A stove door hangs on two upright pins, and each pin needs a bracket on the firebox's left front corner. That makes 3,000 a year, with one shape for both heights.

Datum is the pin's axis at the bracket's upper face, x to the right and y to the rear. The pin's spigot is 7.9 mm in diameter and is welded in. The front plate occupies y 10–15 and ends at x 5; a notch in its edge, 5.4 mm high, reaches in to x 8.5. Behind it the firebox's side face lies at x 5. The jacket is at x -32. The hinge turns 2 mm above the bracket; with the door open, its tail rests against the side face as far back as y 26.

When the open door is pushed against its stop, the pin is loaded sideways, away from the firebox, with up to 1,500 N at 4 mm above the bracket. The door's weight adds about 55 N. Everything is mild steel, welded and then stove-painted.

The sideways load tries to peel the bracket off the corner, so it needs a long weld along the firebox's side. I cut a flat lug from 5 mm S235, 17 mm wide with a round nose. It fits the front plate's notch, which sets its height. Behind the plate it narrows to 13.5 mm and runs 40 mm along the side face.

At the start of that narrow part, 15 mm from the pin, bending is 1,500 x 15 / (5 x 13.5² / 6) = 148 MPa, against a yield of 235. The load also acts above the plate and twists it, so the lug is welded in the notch as well; a load test should prove the joint. On the upper side both welds are ground down to 1.5 mm high as far back as y 28, so that the hinge clears them.

The 8 mm pin hole is drilled after laser cutting, for a close fit on the spigot.

The model, in CadQuery:

```python
"""Hinge lug."""

import cadquery as cq

PLATE = 5
BOX_X = 304
FRONT = 28
INNER_FRONT = FRONT + PLATE
HINGE_X = -309
HINGE_Y = 18
PIN_HOLE = 8
LUG_W = 17

step_x = -BOX_X - HINGE_X
step_y = INNER_FRONT - HINGE_Y

lug = (
    cq.Workplane("XY")
    .moveTo(-LUG_W / 2, 0)
    .threePointArc((0, -LUG_W / 2), (LUG_W / 2, 0))
    .lineTo(LUG_W / 2, step_y)
    .lineTo(step_x, step_y)
    .lineTo(step_x, 55)
    .lineTo(-LUG_W / 2, 55)
    .close()
    .moveTo(0, 0)
    .circle(PIN_HOLE / 2)
    .extrude(-PLATE)
)

result = lug
```
